At the nose of a router spindle, a fixed ring must clamp the outer rings of the front bearings and keep wood dust and chips from them at 24,000 rpm. Measured forward from the front bearing's face: the outer ring is 47 mm outside with its land from 42 mm; the housing is bored 47 mm, opens to 70.4 mm at 3.96 mm and ends at 11 mm, with six M4 threads on a 58 mm circle. Through the middle turns a nut of 32 mm diameter up to 5.5 mm, 38 mm up to 8.5 mm and 42 mm beyond. The cutter can push 200 N along the axis.

The part is round, exposed to dust and ground on its clamping face, so it is turned from 303 stainless bar, which resists rust on a ground face too.

A 46.9 mm spigot reaches 4 mm into the housing and meets the bearing before the 70 mm flange seats. The remaining 0.04 mm is closed by the screws. The bearings' widths alone can vary by more than that, so each spigot is turned long and ground to suit the depth measured to the bearing in its own housing; only then is the outer ring certain to be clamped. A 42 mm recess, 1 mm deep, keeps the cap well clear of the bearing's turning cage.

No lip rubs at this speed. The bore follows the nut's steps with 0.4 mm of radial gap and 1 mm between step faces, so dust has to turn several corners on its way in.

The flange is 7 mm thick and ends flush with the housing. Counterbores 4.4 mm deep sink the six screw heads and leave 2.6 mm under them.

The part in OpenSCAD (millimetres):

```openscad
// Front cap. z = 0 is the flange's seating face, 4 mm forward of the bearing's face; z runs toward the nose.

$fn = 96;

LENGTH = 166;
CLEAR_M4 = 4.5;  // ISO 273 clearance hole
NOSE_L = 42;
FRONT_OD = 47;
FRONT_B = 12;
FRONT_Y = 165;
SPACER_L = 8;
CAP_D = 70;
CAP_T = 7;
CAP_CIRCLE = 58;
CAP_SCREWS = 6;
CAP_CBORE = [8, 4.4];  // diameter, depth
RING_LAND = 42;
MAZE_STEPS = [[32, 5.5], [38, 8.5], [42, 18]];  // [diameter, end] of the labyrinth nut
MAZE_GAP = 0.4;
MAZE_END_GAP = 1;
MAZE_Y = FRONT_Y + 2 * FRONT_B + SPACER_L;
CAP_Y = LENGTH + NOSE_L - CAP_T;
eps = 0.01;

function reversed(points) = [for (i = [len(points) - 1 : -1 : 0]) points[i]];

// Outlines are [diameter, z] points.
CAP_REACH = MAZE_Y - CAP_Y;
CAP_OUTSIDE = [
    [FRONT_OD - 0.7, CAP_REACH],
    [FRONT_OD - 0.1, CAP_REACH + 0.3],
    [FRONT_OD - 0.1, 0],
    [CAP_D - 1, 0],
    [CAP_D, 0.5],
    [CAP_D, CAP_T]
];
MAZE = [
    for (i = [0 : len(MAZE_STEPS) - 1])
        for (z = [i == 0 ? 0 : MAZE_STEPS[i - 1][1], MAZE_STEPS[i][1]])
            [MAZE_STEPS[i][0], z]
];
CAP_MAZE = [  // a stepped labyrinth
    for (p = MAZE)
        [p[0] + 2 * MAZE_GAP, min(max(p[1] - MAZE_END_GAP, 1) + CAP_REACH, CAP_T)]
];
CAP_RECESS = [[RING_LAND, CAP_REACH], [RING_LAND, CAP_REACH + 1]];

// A solid of revolution about Z from [diameter, z] points.
module turned(outline) {
    rotate_extrude()
        polygon([for (p = outline) [p[0] / 2, p[1]]]);
}

// Counterbored screw hole, down from the cap's top face.
module screw_hole() {
    translate([0, 0, -eps])
        cylinder(d = CLEAR_M4, h = CAP_T + 2 * eps);
    translate([0, 0, CAP_T - CAP_CBORE[1]])
        cylinder(d = CAP_CBORE[0], h = CAP_CBORE[1] + eps);
}

module cap() {
    difference() {
        turned(concat(CAP_OUTSIDE, reversed(CAP_MAZE), reversed(CAP_RECESS)));
        for (k = [0 : CAP_SCREWS - 1])
            rotate([0, 0, 360 * k / CAP_SCREWS])
                translate([CAP_CIRCLE / 2, 0, 0])
                    screw_hole();
    }
}

cap();
```
